We need the bracket on each side of a sprung drive module. Datum: the module's steering axis, x outward. It bolts under a main plate by eight M12 threads at x 195 and 275, y ±128 and ±185. That plate ends at x 300, and between y ±108 already at x 283.

It holds a 114.3 mm spring pot at x 360, y 0, which is welded in and pushes down with up to 13 kN. It also holds two guide sleeves at x 360, y ±160, each with a 60 mm spigot and a 100 mm flange on top with four M10 on 80. The sleeves must stand square to the main plate. On one side of the module a steering motor, 90 across, hangs at x 234, y 0, with a 46 mm encoder at x 171, y −81; one bracket must fit both sides.

From below, a 10 mm hexagon key must reach four screws around each sleeve's axis, on a 124 circle at 45°. A wall stands at x 485, and a cable shelf on it reaches in to x 425; bracket and pot travel up and down past the shelf. Eight a year.

I make it a yoke from 25 mm S355 plate, x 170 to 420 and 436 wide. That passes the cable shelf by 5 mm. Two arms run back under the main plate, and the gap between them clears both the motor and the encoder by about 6 mm. The pot sits in a slot open to the outside. Behind it only about 18 mm of plate joins the arms, so the welded pot itself carries the load across.

At the outer screw row the arms carry 13 kN × 85 mm = 1.1 kN m. Less the screw holes, that is about 71 MPa.

The profile is laser cut. After the pot is welded in, the top is faced at both sides by 1 mm, and the sleeve seats are bored in the same set-up. Main plate and sleeve flanges then share one plane, which squares the sleeves. The bar between stays as rolled. Eight 16 mm holes let the key through to the screws above.

CAD program (CadQuery, mm):

```python
"""Carriage end. The origin lies on the steering axis at floor level, z up; the main plate's underside is at 316, and the lands milled into it at 317."""

import math
import cadquery as cq

HEAVY = 25
LEAD_IN = 0.5
JIG_HOLE = 6  # through these the plate is screwed to blocks on the mill's table, over 128 high, as the welded pot hangs that far below it
CARRIAGE_Z = 316
END_X, END_W, END_NOTCH, END_Z = (170, 420), 436, (285, 110), (CARRIAGE_Z - 23, CARRIAGE_Z + 1)  # each end of the carriage is bolted under two milled lands
END_BAR, END_JIG = 100, [(x, s * 80) for x in (310, 400) for s in (-1, 1)]  # the bar between the milled faces stays as rolled
END_SCREWS = [(x, s * y) for x in (195, 275) for y in (128, 185) for s in (-1, 1)]
POST_X = 360
POST_Y = 160
POST_PCD = 124
KEY_WAY = 16
POSTS = [(x, y) for x in (-POST_X, POST_X) for y in (-POST_Y, POST_Y)]
POST_HOLES = [p for p in POSTS if p[0] > 0]
POT_D = 114.3
SLEEVE_D = 60
SLEEVE_PCD = 80
CLEAR = {3: 3.4, 4: 4.5, 5: 5.5, 6: 6.6, 8: 9, 10: 11, 12: 13.5, 16: 17.5, 24: 25}


def polar(r, angle):
    return r * math.cos(math.radians(angle)), r * math.sin(math.radians(angle))


def circle_of(pcd, count, start=0):
    return [polar(pcd / 2, start + 360 * k / count) for k in range(count)]


def shifted(points, by):
    return [(x + by[0], y + by[1]) for x, y in points]


def level(z):
    return cq.Workplane("XY", origin=(0, 0, z))


POST_SCREWS = circle_of(POST_PCD, 4, 45)
SLEEVE_SCREWS = circle_of(SLEEVE_PCD, 4)

END_MID, END_L = sum(END_X) / 2, END_X[1] - END_X[0]

notch = (
    level(END_Z[0])
    .box(END_NOTCH[0], 2 * END_NOTCH[1], HEAVY, centered=(False, True, False))
    .edges("|Z")
    .fillet(8)
)
lands = (
    level(END_Z[1])
    .pushPoints([(END_MID, s * (END_BAR + END_W) / 2) for s in (-1, 1)])
    .rect(END_L, END_W - END_BAR)
    .extrude(END_Z[0] + HEAVY - END_Z[1])
)

end = (
    level(END_Z[0])
    .center(END_MID, 0)
    .rect(END_L, END_W)
    .extrude(HEAVY)
    .cut(notch)
    .copyWorkplane(level(END_Z[0]))
    .center(POST_X + POT_D / 2, 0)
    .slot2D(2 * POT_D + 0.4, POT_D + 0.4)
    .cutBlind(HEAVY)
    .cut(lands)
)

end = end.copyWorkplane(level(END_Z[0] + HEAVY)).pushPoints(END_JIG).hole(JIG_HOLE)

end = (
    end.copyWorkplane(level(END_Z[1]))
    # A bore with a lead-in at its mouth.
    .pushPoints(POST_HOLES)
    .cskHole(SLEEVE_D, SLEEVE_D + 2 * LEAD_IN, 90)
    .pushPoints([p for post in POST_HOLES for p in shifted(POST_SCREWS, post)])
    .hole(KEY_WAY)
    .pushPoints([p for post in POST_HOLES for p in shifted(SLEEVE_SCREWS, post)])
    .hole(10)
    .pushPoints(END_SCREWS)
    .hole(CLEAR[12])
)

result = end
```
